A pushrod under the wing or tailplane swings a control surface through this lever. The same part serves the left flap, aileron and elevator.

- Datum: the surface's hinge line; positions are aft, below and outboard of the pushrod's plane.
- The surface's flat underside lies 15 mm below the hinge line.
- Inside it sits a plastic block with pilot holes for two 2.9 mm tapping screws, 20 and 54 mm aft, 14 mm outboard.
- The pushrod's 4 mm pin stands 65 mm straight below the hinge line. Its clevis has a 4 mm slot.
- Pushrod force: up to 160 N either way, fore and aft.
- No visible play at the pin.
- Open to rain and salt air.
- 36 a year.

A folded plate does the whole job: a foot under the surface and a blade in the pushrod's plane. 5052-H32 takes a 3 mm inside radius in 3 mm sheet without cracking and stands salt air. The blank is laser-cut, folded, and reamed at the pin to 4.05 mm, because a laser-cut hole would be too loose.

At 3 mm the blade fits the 4 mm clevis slot with room to swing. It is 50 mm long at the fold, from 12 to 62 mm aft, and narrows forward to a 6 mm radius round the pin. At the fold, 160 N × 44 mm over 3 × 50² / 6 mm³ is only 5.6 MPa, so in the blade stiffness and screw spacing matter more than strength.

The screws are the weaker point: 160 N × 50 mm over their 34 mm spacing loads each by about 235 N. That load, 14 mm from the blade's plane, also bends the foot: 235 N × 14 mm over 25 × 3² / 6 mm³, for the half of the foot round each screw, is about 90 MPa against a yield of about 160 MPa. 3 mm sheet holds; 2 mm would yield.

The part in build123d (millimetres):

```python
"""Left horn."""

from collections import namedtuple
from functools import cache
from build123d import *

SURFACE_R = 15
HORN_SCREW_Y = (20, 54)
HORN, HORN_T, HORN_FOOT, HORN_SCREW_X, HORN_ROOT = 65, 3, 23, 14, (12, 62)
ARM_END = 6
PIN_HOLE = 4.05
PITCH = {2: 0.4, 3: 0.5, 4: 0.7, 5: 0.8, 6: 1, 8: 1.25, 12: 1.75}
TAPPING_CLEAR = 3.2
X = Vector(1, 0, 0)
Z = Vector(0, 0, 1)
ON = (Align.CENTER, Align.CENTER, Align.MIN)


def aim(at, way, across=None):
    """A place whose z points along way."""
    return Plane(Vector(at), x_dir=across, z_dir=way).location


Bore = namedtuple("Bore", "at way d depth kind blind", defaults=("drill", False))


def drill(bores):
    for at, way, d, depth, kind, blind in bores:
        core, beyond = (d - PITCH[d], 3 * PITCH[d]) if kind == "tap" else (d, 0)
        with Locations(aim(at, way)):
            Cylinder(d / 2, depth, align=ON, mode=Mode.SUBTRACT)
            if blind:
                Cylinder(core / 2, depth + beyond, align=ON, mode=Mode.SUBTRACT)
        if blind:
            with Locations(aim(at, way) * Pos(0, 0, depth + beyond)):
                Cone(core / 2, 0, 0.3 * core, align=ON, mode=Mode.SUBTRACT)


HORN_BEND = 3
HORN_BORES = [Bore(Vector(HORN_T / 2, 0, -HORN), -X, PIN_HOLE, HORN_T, "ream"), *[Bore(Vector(HORN_SCREW_X, y, -SURFACE_R), -Z, TAPPING_CLEAR, HORN_T) for y in HORN_SCREW_Y]]


def horn_blade():
    """The blade below the bend: x aft of the hinge line, y up."""
    top = -SURFACE_R - HORN_T - HORN_BEND
    with BuildSketch() as blade:
        with BuildLine() as outline:
            Polyline((HORN_ROOT[0], top - 12), (HORN_ROOT[0], top), (HORN_ROOT[1], top), (HORN_ROOT[1], top - 12))
            tip = CenterArc((0, -HORN), ARM_END, 150, 150)
            Line((HORN_ROOT[0], top - 12), tip @ 0)
            Line((HORN_ROOT[1], top - 12), tip @ 1)
        make_face()
    return blade.sketch


@cache
def make_left_horn():
    """Its foot is screwed under the surface; placed by the hinge line."""
    t, r, top = HORN_T, HORN_BEND, -SURFACE_R
    with BuildPart() as horn:
        with BuildSketch(Plane.XZ.offset(-HORN_ROOT[0])):
            with Locations((t / 2 + r, top - t - r)):
                Circle(r + t)
                Circle(r, mode=Mode.SUBTRACT)
                Rectangle(r + t, r + t, align=(Align.MAX, Align.MIN), mode=Mode.INTERSECT)
            with Locations((t / 2 + r, top)):
                Rectangle(HORN_FOOT - t / 2 - r, t, align=(Align.MIN, Align.MAX))
        extrude(amount=HORN_ROOT[0] - HORN_ROOT[1])
        extrude(Plane.YZ.offset(-t / 2) * horn_blade(), t, dir=X)
        drill(HORN_BORES)
    return horn.part


result = make_left_horn()
```
